Job: hold a small gearmotor down on a circuit board and stop it sliding along its shaft. Datum: board top, on the line of the two fixing screws; x runs along the shaft towards the wheel.

The screws are M2 at y = ±9, from below, with 4 mm nuts on top. The motor's axis is 5 mm up. Its can is 12 mm round with flats 10 mm apart, top and bottom, from x = -9.9 to 3.9. Next comes the gearbox's rear plate, 12 x 10 x 0.8 mm. Ahead of that the gearbox is open: gears stay within 3 mm above the axis, and a 2 mm post stands at y = 4.5, 3.6 mm above it.

A turning hub starts at x = 5, with a mouth 19 mm wide and 2 mm deep round the axis. Loads are 10 N mm of torque and up to 2 N along the shaft. We use 1000 a year.

A bridge over the can, with an ear at each side, does the whole job in one piece. I mould it in PA6, which has the give to stay pressed on the can. Everything opens downwards or upwards, with 0.75 degrees of draft on the walls, so the tool needs no slides.

The channel is 0.25 mm lower than the motor. The screws pull that out, and the 1.3 mm roof presses on the can with an estimated 30 N. Walls are 0.8 mm.

For the axial load, a saddle fills the corners beside the round can just behind the gearbox plate, and a lip hangs 0.8 mm from the roof just ahead of it. Each leaves 0.1 mm of play. The lip is 5 mm wide and passes the post by over 1 mm.

The clamp reaches 0.6 mm into the hub's mouth, and its rounded top corners clear it by about 0.5 mm. Hexagonal pockets in the ears hold the nuts.

CAD program (CadQuery, mm):

```python
"""Motor clamp."""

import math
import cadquery as cq

M2_HOLE = 2.2
MOTOR_FACE_X = 82.7
MOTOR_D, MOTOR_FLATS = 12, 10
GEARBOX_L = 9
PLATE_T = 0.8
AXLE_Z = MOTOR_FLATS / 2
CLAMP_X, CLAMP_PITCH = 69.8, 18
CLAMP_FROM, CLAMP_TO = -7, 5.6
CLAMP_WIDE, CLAMP_ROOF, CLAMP_CHANNEL = 14, 1.3, 12.4
CLAMP_NIP = 0.25  # the screws draw the feet down on to the board by this much, and the roof then presses the can with 30 N
SADDLE_L, SADDLE_Z = 1, 6.5  # a saddle on the round of the can and a lip hold the gearbox's rear plate between them
LIP, PLATE_PLAY = (5, 0.8), 0.1
EAR_D, EAR_T, EAR_ROOT, NUT_POCKET, NUT_SEAT = 6.4, 2.4, 0.4, 4.2, 1.2
DRAFT = 0.75
SIDES = (-1, 1)


def clamp_channel(length):
    """The room for the motor's can under the clamp's roof."""
    high = MOTOR_FLATS - CLAMP_NIP
    lean = high * math.tan(math.radians(DRAFT))
    plate = MOTOR_FACE_X - GEARBOX_L - CLAMP_X
    channel = (
        cq.Workplane("YZ")
        .polyline([(-CLAMP_CHANNEL / 2, 0), (CLAMP_CHANNEL / 2, 0), (CLAMP_CHANNEL / 2 - lean, high), (lean - CLAMP_CHANNEL / 2, high)])
        .close()
        .extrude(length / 2, both=True)
        .edges("|X and >Z")
        .fillet(0.3)
    )
    can = (
        cq.Workplane("YZ", origin=(plate - PLATE_PLAY, 0, AXLE_Z - CLAMP_NIP))
        .circle(MOTOR_D / 2)
        .extrude(-SADDLE_L)
    )
    saddle = (
        cq.Workplane("YZ", origin=(plate - PLATE_PLAY, 0, SADDLE_Z + high / 2))
        .rect(CLAMP_WIDE, high)
        .extrude(-SADDLE_L)
        .cut(can)
    )
    lip = (
        cq.Workplane("YZ", origin=(CLAMP_TO, 0, high))
        .rect(LIP[0], 2 * LIP[1])
        .extrude(plate + PLATE_T + PLATE_PLAY - CLAMP_TO)
        .edges("|X")
        .fillet(0.5)
    )
    return channel.cut(saddle).cut(lip)


channel = clamp_channel(4 * CLAMP_TO - 2 * CLAMP_FROM)
screws = [(0, end * CLAMP_PITCH / 2) for end in SIDES]
walls = (
    cq.Workplane("XY")
    .center((CLAMP_FROM + CLAMP_TO) / 2, 0)
    .rect(CLAMP_TO - CLAMP_FROM, CLAMP_WIDE)
    .extrude(MOTOR_FLATS - CLAMP_NIP + CLAMP_ROOF, taper=DRAFT)
)
nut_top = NUT_POCKET + 2 * EAR_T * math.tan(math.radians(DRAFT))
nut_pocket = (
    cq.Workplane("XY", origin=(0, 0, NUT_SEAT))
    .polygon(6, NUT_POCKET / math.cos(math.pi / 6))
    .workplane(offset=EAR_T)
    .polygon(6, nut_top / math.cos(math.pi / 6))
    .loft(ruled=True)
)

clamp = (
    cq.Workplane("XY")
    .slot2D(CLAMP_PITCH + EAR_D, EAR_D, 90)
    .extrude(EAR_T, taper=DRAFT)
    .union(walls)
    .edges(cq.selectors.BoxSelector((-EAR_D / 2, -CLAMP_WIDE / 2, 0.1), (EAR_D / 2, CLAMP_WIDE / 2, EAR_T + 0.1)))
    .fillet(EAR_ROOT)
)
for x, y in screws:
    clamp = clamp.cut(nut_pocket.translate((x, y, 0)))
clamp = (
    clamp.union(walls)  # the nut pockets end at the walls
    .faces(">Z")
    .edges("|X")
    .fillet(0.8)
    .cut(channel)
    .copyWorkplane(cq.Workplane("XY", origin=(0, 0, EAR_T)))
    .pushPoints(screws)
    .hole(M2_HOLE)
)

result = clamp
```
